Each shell of a grapple swings on a 40 mm hardened pin that must turn with the shell, so that wear stays in the frame's bushes. Design the collar on the shell that locks the pin. There are two in a grapple, 200 a year.

Datum: the outer face of the shell's hinge lug, on the pin's axis. The lug is 15 mm S355 plate with an eye of 38 mm radius; the collar becomes one with it. The pin measures 39.88 mm and stands 40 mm out of the lug. An 11 mm cross hole through it, 24 mm out, takes an M10 × 70 bolt with a lock nut 11.4 mm high. Bush friction twists the pin with up to 450 N m. The bolt is changed on site with a socket, in mud.

At 450 N m the bolt carries 450/0.04 = 11 kN on each side of the pin, and the collar's wall has to take that in bearing. I turn the collar from S355 tube, which welds to the lug: 56 mm outside and 36 mm long, so the pin's tip shows 4 mm.

Bolt head and nut need flat seats, so two flats 52 mm apart are milled across the outer 24 mm. That leaves 6 mm of wall at the hole: 11,250/(10 × 6) = 188 MPa, about half the yield. The bolt passes 52 mm of steel and still fills the nut.

The 12 mm next to the lug stay round for an unbroken fillet weld. With the hole 24 mm out, a socket also clears that weld. The bore has 1 mm lead-ins at both ends and is finished in line with the lugs after welding, since the heat would pull it out of true.

The model, in CadQuery:

```python
"""Pin collar."""

import cadquery as cq

LEAD_IN = 1
PIN_D = 40
PIN_COLLAR_D, PIN_COLLAR_L, PIN_COLLAR_FLATS = 56, 36, 52
CROSS_HOLE_D, CROSS_HOLE_Z = 11, 24  # far enough from the lug for bolt, nut and socket to clear the collar's weld
COLLAR_FLAT_L = 2 * (PIN_COLLAR_L - CROSS_HOLE_Z)

collar = (
    cq.Workplane("XY")
    .circle(PIN_COLLAR_D / 2)
    .circle(PIN_D / 2)
    .extrude(PIN_COLLAR_L)
    .faces("|Z")
    .edges()
    .chamfer(LEAD_IN)
)

flats = (
    cq.Workplane("XY", origin=(0, 0, CROSS_HOLE_Z))
    .pushPoints([(s * (PIN_COLLAR_FLATS + PIN_COLLAR_D) / 2, 0) for s in (-1, 1)])
    .box(PIN_COLLAR_D, PIN_COLLAR_D, COLLAR_FLAT_L)
)

cross_hole = (
    cq.Workplane("YZ", origin=(0, 0, CROSS_HOLE_Z))
    .circle(CROSS_HOLE_D / 2)
    .extrude(PIN_COLLAR_D / 2, both=True)
)

result = collar.cut(flats).cut(cross_hole)
```
